- Top of a toy nail that a child knocks into a bench and pulls out again; three per bench, 60,000 a year.
- Fixed for good on a 12.5 mm wooden shank, whose last 7 mm lie inside the head.
- Driven home, it stops on the bench top around a 13 mm hole.
- The toy hammer strikes it with a face of 26 x 27 mm, measured over its rounded edges.
- The hammer's claw, with a mouth 17 mm wide at the tips, goes under it on both sides of the shank while the nail stands proud.
- At one of its places a hanging toy saw comes within 24 mm of the nail's axis.
- Pull on the head: up to 20 N. Age three and up.

A small child needs a big target, and the claw needs something to lift. At 28 mm across, the head is slightly wider than the hammer's face and overlaps the 17 mm mouth by 5.5 mm on each side, yet clears the saw by 10 mm.

It is 11 mm high. The socket for the shank takes 7 of these, and 4 mm of solid wood are left under the blows. The bore is 12.6 mm, 0.1 over the shank for glue. A 20 N pull loads that joint with only 20 / (π x 12.5 x 7) = 0.07 MPa.

I turn and drill it from beech dowel. Making head and shank in one would mean cutting most of a 28 mm dowel away along the shank. Both rims are rounded 2 mm: the upper for hands, the lower to ease the claw in. Tumbling smooths it before painting, and the socket stays bare.

CAD program (FreeCAD, mm):

```python
"""Nail head."""

import FreeCAD as App
import Part
from FreeCAD import Vector

ROUND = 2
GLUE = 0.1  # a glued dowel is this much under its hole
PLAY = 0.5  # running fits in wood
SPOT_D = 13
NAIL_D = SPOT_D - PLAY
NAIL_HEAD_D = 28
NAIL_HEAD_H = 11
NAIL_SOCKET = 7

head = Part.makeCylinder(NAIL_HEAD_D / 2, NAIL_HEAD_H)
rims = [e for e in head.Edges if isinstance(e.Curve, Part.Circle)]
head = head.makeFillet(ROUND, rims)

socket = Part.makeCylinder((NAIL_D + GLUE) / 2, NAIL_SOCKET)

result = head.cut(socket)
Part.show(result)
```
